- Upright plate in a breaker's drive box; it supports shaft ends and the hand-charging gear. 1,000 a year.
- Places are (y, z), from the pole axes and the mounting face.
- Frame inside: (-76, 9), (-76, 66), (99, 66), (152, 225), (152, 441), (304, 441), (304, 9). The space under the poles, up to y 99, has to stay free for the pole linkage.
- Main bearing boss, 52 mm, at (172, 127): about 2,500 N.
- Cam shaft boss, 50 mm, at (240, 268). It houses a one-way clutch that catches up to 81 N m (estimate).
- Closing shaft's boss, 25 mm, at (270, 204), with M4 screws 17 mm either side.
- Worm box: M6 screws at (238, 99), (289, 99), (290, 135). It slides ±2 mm, 9° off vertical, to set the chain.
- Pressed 6 mm pins at (252, 368), (282, 235); M6 flag stud (270, 364); M3 switch screws (232, 388), (254, 399); M5 earth screw (212, 398); 25 mm cable bush (186, 418).

Several shafts and the worm box have to keep their places relative to each other, so one plate carries them all. It is 4 mm S235, laser-cut and welded into the frame. The 25 mm seat, the pin holes and the threads are finished after welding, because the heat would move them.

The two large bosses are welded into holes 0.2 mm wider than they are. The main bearing presses on the plate with 2,500 / (52 × 4) = 12 MPa. When the clutch catches, its boss puts 81,000 / 25 = 3,240 N round the rim of its hole, so that weld needs an endurance test.

The worm box is screwed through three slots, 6.6 mm wide and 4 mm longer than a round hole. They point along the line between the chain's two wheels, so sliding the box sets the chain's slack.

The rear edge drops straight at y 99, which leaves the space under the poles free.

The model, in CadQuery:

```python
"""Worm plate."""

from math import cos, radians, sin
import cadquery as cq

ORIGIN = cq.Vector(0, 0)


def polar(r, angle, centre=ORIGIN):
    return centre + cq.Vector(r * cos(radians(angle)), r * sin(radians(angle)))


SHEET = 4
FLOOR = 5
DECK = 70
KNEE = 226
TOP = 445
NOSE, SLOPE_FOOT, WALL, FRONT = -80, 96, 148, 308  # their places along y
SEAM = -36  # butt weld between frame back and floor
MAIN_BOSS_D = 52
BACKSTOP_BOSS_D = 50
WELD_PLAY = 0.2
EARTH = cq.Vector(212, 398)  # the earth wire's screw in the worm plate
LOOM_HOLE = (186, 418)
LOOM_D = 25
COVER_T = 1.5
MAIN = cq.Vector(172, 127)
CAM = cq.Vector(240, 268)
CHAIN_CENTRES = 142.3
CHAIN_SET = 2  # the charging drive slides this far each way
CHAIN_ANGLE = -81
OUTPUT = polar(CHAIN_CENTRES, CHAIN_ANGLE, CAM)
LIFTER = polar(53.5, -38)
WORM_BOX_SCREWS = [(-24, -28), (27, -28), (28, 8)]
CLOSE = cq.Vector(270, 204)
POST_D = 6
BUSH_BOSS_D = 25
BOSS_SCREWS = [cq.Vector(-17, 0), cq.Vector(17, 0)]
FLAGS = cq.Vector(270, 364)
BLADE_RISE = 6.7
MICRO = cq.Vector(243, 393.5)
MICRO_HOLES = [(-11.1, -5.15), (11.1, 5.15)]


def beside(path, t):
    """The path moved t to its left."""
    path = [cq.Vector(*p) for p in path]
    ways = [(q - p).normalized() for p, q in zip(path, path[1:])]
    pairs = zip(ways[:1] + ways, ways + ways[-1:])
    return [p + cq.Vector(-(a + b).y, (a + b).x) * (t / (1 + a.dot(b))) for p, (a, b) in zip(path, pairs)]


FRAME_PATH = [(FRONT - COVER_T, TOP), (WALL, TOP), (WALL, KNEE), (SLOPE_FOOT, DECK), (NOSE, DECK), (NOSE, FLOOR), (SEAM, FLOOR)]


def plate_blank():
    """The frame's inside without the space under the poles, seen along x: the breaker's y is drawn as x, its z as y."""
    _, top, knee, heel, _, sole, _ = [p.toTuple()[:2] for p in beside(FRAME_PATH, SHEET)]
    front = FRONT - SHEET
    corners = [(front, top[1]), top, knee, heel, (heel[0], sole[1]), (front, sole[1])]
    blank = cq.Workplane("XY").polyline(corners).close().extrude(SHEET)
    for (x, y), radius in [(top, SHEET), (knee, 2 * SHEET), ((front, sole[1]), SHEET)]:
        blank = blank.edges("|Z").edges(cq.selectors.NearestToPointSelector((x, y, SHEET / 2))).fillet(radius)
    return blank


def inner_plate(*own_holes, slots=()):
    """slots: screws of the charging drive, which slides along them to set the chain's slack."""
    plate = plate_blank()
    for d, *places in [(MAIN_BOSS_D + WELD_PLAY, MAIN), (LOOM_D, LOOM_HOLE), *own_holes]:
        plate = plate.pushPoints(places).circle(d / 2).cutBlind(SHEET)
    return (
        plate.pushPoints([OUTPUT + cq.Vector(*screw) for screw in slots])
        .slot2D(2 * CHAIN_SET + 6.6, 6.6, CHAIN_ANGLE)
        .cutBlind(SHEET)
    )


FLAG_REST = FLAGS + cq.Vector(-18, BLADE_RISE - POST_D / 2)

result = inner_plate(
    (BACKSTOP_BOSS_D + WELD_PLAY, CAM),
    (BUSH_BOSS_D, CLOSE),
    (4, *[CLOSE + p for p in BOSS_SCREWS]),
    (POST_D, FLAG_REST, CAM + LIFTER),
    (5, EARTH),
    (6.1, FLAGS),
    (3.4, *[MICRO + cq.Vector(*p) for p in MICRO_HOLES]),
    slots=WORM_BOX_SCREWS,
)
```
